A robot's 0.33 kg head needs a skeleton that pivots on the neck's yoke. Datum: neck axis x = y = 0, z = 0 at the head's widest line, front −y; mm.

- Tilt axis: along x, y 0, z −24. Servo 23 × 12 × 29, output toward +x, ears from x 9 to 11, screws at z −4 and −32. Opposite pivot: 8 mm bush, seat x −13.5, 2.5 mm screw.
- Yoke: arms inside ±19, base 24 deep, 16 below the axis. Stop the head 2° past 10° down and 15° up.
- Face shell bosses: y −25, (±59, ±9). Nape shell screws: y −13, (±51, 22), (±46, −22).
- Circuit board: y −19, (±40, 7 and 41). Processor: y −6.4, (±29, 16.5 and 39.5). Heat plate: y −2.2, (14.5, 9.2), (−14.5, 48).
- Display ahead of y −26; its flat cable passes at x −45.5, z 28. The camera's, 6 wide, passes at x 0, z 49.
- Lifting by the head: 31 N. 20,000 yearly.

Face, nape and boards all stack front to back, so I use one upright plate, 2 mm thick, between y −25 and −23, with posts of different heights growing backward. It draws in one direction, and two slides shape the seats of the servo and the bush.

PC-ABS, injection moulded, is tough enough for the many thread-forming screws and for a 31 N lift passing through two pivots. Two notched posts take the servo's ears. Opposite stands a cheek, thickened on its inner side to give the bush's screw its thread.

The lower edge of that cheek is cut so that it meets the yoke's base 2° past each end of the tilt. The stops therefore cost no extra piece. Two low ribs stiffen the plate. The tall posts are cored from the front too, which avoids thick roots and sink marks there. Solid, the servo's posts would be 4.8 mm thick at their root, and a cheek of 3.6 mm at its tip would reach 4.5 at its root and 7 at the screw's rib, which is too much on a 2 mm plate and would sink or hold voids. So the cheek is about 2 mm thick, from 1.6 at its tip to 2.5 at its root, and its screw's rib is hollow from the front, 2 × 3.5 mm and as deep as y −3. The servo's posts have a 1.5 mm wide slot from the front, as deep as y −8, with a pocket on to y −3 under each screw; they end at y 2.6, just past the screws. That leaves walls of 1 to 2.5 mm, round the screws too. A 3 × 15 mm slot lets the display's flat cable through, and a 16 mm notch in the top edge the camera's.

The model, in CadQuery:

```python
"""Head frame."""

import math
import cadquery as cq

DRAFT = 0.6  # ribs, bosses and bores
LARGE, SMALL = 2.5, 2.0  # thread-forming screws
HEAD_Z = 234
PCB = 1.6
SERVO_ENDS, SERVO_W, SERVO_HOLES, SERVO_EAR = (-17.5, 5.5), 12, (-20, 8), 2
SPLINE_TOP = 11.5
HORN_WEB = 1.5
CHEEK = 4
NECK_Z = 166.5
TILT_Z, TILT_UP, TILT_DOWN, TILT_OVERTRAVEL = 210, 15, 10, 2
YOKE_TOP = 27.5
YOKE_HALF = 12
YOKE_ARM = (19, 24)
TILT_SERVO_X = YOKE_ARM[1] - HORN_WEB - SPLINE_TOP
IDLE_CHEEK_X, TRUNNION = -14, 8
FRAME_Y, FRAME_T = -23, 2
FRAME_EDGE = [(26, -38), (53, -32), (63, -14), (63, 14), (53, 37), (44, 41), (20, 52), (8, 52), (8, 37)]
FRAME_SCREWS = [(side * 59, z) for side in (-1, 1) for z in (-9, 9)]
NAPE_SCREWS, NAPE_SEAT = [(side * x, z) for side in (-1, 1) for x, z in ((51, 22), (46, -22))], -13
HEAD_BOARD_Y = -19
HEAD_BOARD_Z = 24
HEAD_BOARD_SCREWS = [(x, z) for x in (-40, 40) for z in (-17, 17)]
MODULE_Y = HEAD_BOARD_Y + PCB + 11
MODULE_RISE = 4
MODULE_SCREWS = [(x, MODULE_RISE + z) for x in (-29, 29) for z in (-11.5, 11.5)]
PROCESSOR, THERMAL_PAD = 1.4, 1.5
SPREADER_Y = MODULE_Y + PCB + PROCESSOR + 0.8 * THERMAL_PAD
SPREADER_SCREWS = [(-14.5, -14.8), (14.5, 24)]
FLEX_X, FLEX_SLOT = 45.5, (3, 15)  # the display's flat cable is 11.5 wide
X, Y = cq.Vector(1, 0, 0), cq.Vector(0, 1, 0)


def tan(angle):
    return math.tan(math.radians(angle))


def across(y, x=0, z=0):
    """The sketch plane at y: its x is X, its y is Z, and it looks forward."""
    return cq.Plane((x, y, z), X, -Y)


def both_sides(points):
    return [*points, *((-x, y) for x, y in reversed(points))]


def rod(at, way, d, length, draft=0.0):
    """A round post or bore, d across where it starts, that widens by its draft."""
    at = cq.Vector(at)
    if draft:
        return cq.Solid.makeCone(d / 2, d / 2 + length * tan(draft), length, at, way)
    return cq.Solid.makeCylinder(d / 2, length, at, way)


def rib(plane, x0, x1, y0, y1, length, draft=DRAFT):
    """A rib or pocket that starts as this rectangle and widens by its draft along the plane's normal."""
    grow, wide, high = length * tan(draft), x1 - x0, y1 - y0
    corner = cq.Plane(plane.toWorldCoords((x0, y1, 0)), plane.xDir, -plane.yDir)
    return cq.Workplane(corner).wedge(wide, length, high, -grow, -grow, wide + grow, high + grow, centered=False)


def pilot(mouth, way, depth, screw=LARGE):
    """The moulded hole for a thread-forming screw."""
    return rod(mouth, way, 0.8 * screw + 0.05, depth, -DRAFT)


axis, drop = TILT_Z - HEAD_Z, TILT_Z - NECK_Z - YOKE_TOP


def servo_cheek(root, back):
    """Two posts that take the tilt servo's ears. They rise from y = root to just past their screws."""
    cheek = rib(across(back, TILT_SERVO_X, axis), -SERVO_EAR - CHEEK, 0.2 - SERVO_EAR,
                -SERVO_HOLES[1] - 3, -SERVO_HOLES[0] + 3, back - root)
    notch = cq.Plane((TILT_SERVO_X, -SERVO_W / 2 - 0.2, axis), X, Y)
    cheek = cheek.cut(rib(notch, -9, 9, SERVO_ENDS[0] - 0.1, SERVO_ENDS[1] + 0.1, 20))
    ears = cq.Workplane("XY", origin=(TILT_SERVO_X - SERVO_EAR, 0, axis))
    cheek = cheek.cut(ears.box(SERVO_EAR + 5, SERVO_W + 1, 80, centered=(False, True, True)))
    for x in SERVO_HOLES:
        cheek = cheek.cut(cq.Workplane(obj=rod((TILT_SERVO_X, 0, axis - x), -X, 0.8 * SMALL, 9)))
    return cheek


def trunnion_bores():
    at = cq.Vector(IDLE_CHEEK_X, 0, axis)
    return [rod(at + X * 0.5, -X, TRUNNION - 0.15, 2), pilot(at, X, 7.2)]


def post_cores():
    """The tall posts are cored from the front as well."""
    tall = [*((x, MODULE_Y, z) for x, z in MODULE_SCREWS), *((x, SPREADER_Y, z) for x, z in SPREADER_SCREWS)]
    return [rod((-x, y - 8.2, HEAD_BOARD_Z + z), -Y, 2.2, y - FRAME_Y - 5, DRAFT) for x, y, z in tall]


def pivot_cores():
    """The servo's posts and the rib of the bush's screw are hollow from the front, up to just under their screws."""
    def core(x, wide, low, high, y):
        return rib(across(y, x, axis), -wide / 2, wide / 2, low, high, y - FRAME_Y + 3)

    middle = TILT_SERVO_X - SERVO_EAR - CHEEK / 2
    upper, lower = (-x for x in SERVO_HOLES)
    return [core(middle, 1.5, lower - 1.5, upper + 1.5, -8), *(core(middle, 1.3, z - 1, z + 1, -3) for z in (lower, upper)),
            core(IDLE_CHEEK_X + 3.55, 3.5, -1, 1, -3)]


def stop(way, angle):
    """The corner (y, z) of the yoke's base at one end of the tilt."""
    turn = math.radians(way * (angle + TILT_OVERTRAVEL))
    y, z = way * YOKE_HALF, -drop
    return y * math.cos(turn) - z * math.sin(turn), y * math.sin(turn) + z * math.cos(turn) + axis


# the idle cheek's lower edge meets the yoke's base just past each end of the tilt
stops = [stop(-1, TILT_DOWN), stop(1, TILT_UP)]


def edge(y):
    (y0, z0), (y1, z1) = stops
    return y, z0 + (z1 - z0) * (y - y0) / (y1 - y0)


posts = [*((x, HEAD_BOARD_Y, z) for x, z in HEAD_BOARD_SCREWS), *((x, MODULE_Y, z) for x, z in MODULE_SCREWS), *((x, SPREADER_Y, z) for x, z in SPREADER_SCREWS)]

frame = (
    cq.Workplane(across(FRAME_Y))
    .polyline(both_sides(FRAME_EDGE)).close()
    .pushPoints(FRAME_SCREWS).circle(LARGE / 2 + 0.15)
    .extrude(FRAME_T)
)
# for the display's flat cable, in line with its socket
flex_slot = (
    cq.Workplane(across(FRAME_Y, -FLEX_X, HEAD_BOARD_Z + MODULE_RISE))
    .rect(*FLEX_SLOT).extrude(FRAME_T)
    .edges("|Y").fillet(1)
)
frame = frame.cut(flex_slot)

frame = frame.union(servo_cheek(FRAME_Y - 1, 2.6))  # the posts end just past their screws

idle_cheek = (
    cq.Workplane("YZ", origin=(IDLE_CHEEK_X - 1, 0, 0))
    .polyline([edge(FRAME_Y - 1), edge(18), (18, axis - 7), (3, axis + 7), (FRAME_Y - 1, axis + 20)]).close()
    .extrude(6)
    .intersect(rib(across(18), IDLE_CHEEK_X + 0.2, IDLE_CHEEK_X + 1.8, axis - 20, axis + 30, 19 - FRAME_Y))
)
frame = frame.union(idle_cheek)
frame = frame.union(rib(across(2.6, z=axis), IDLE_CHEEK_X + 1, IDLE_CHEEK_X + 6.5, -2.1, 2.1, 3.6 - FRAME_Y))  # takes the thread of the bush's screw

for z, wide in ((-31, 50), (1.5, 55)):
    frame = frame.union(rib(across(FRAME_Y + 3, z=z), -wide, wide, -0.6, 0.6, 4))
for x, y, z in posts:
    frame = frame.union(cq.Workplane(obj=rod((-x, y, HEAD_BOARD_Z + z), -Y, 2.2 * SMALL, y - FRAME_Y + 1, DRAFT)))
for x, z in NAPE_SCREWS:
    frame = frame.union(cq.Workplane(obj=rod((x, NAPE_SEAT, z), -Y, 2.2 * LARGE, NAPE_SEAT - FRAME_Y + 1, DRAFT)))

bores = [*(pilot((-x, y, HEAD_BOARD_Z + z), -Y, 7, SMALL) for x, y, z in posts), *(pilot((x, NAPE_SEAT, z), -Y, 15) for x, z in NAPE_SCREWS),
         *post_cores(), *trunnion_bores()]
for bore in bores:
    frame = frame.cut(cq.Workplane(obj=bore))
for core in pivot_cores():
    frame = frame.cut(core)

result = frame
```
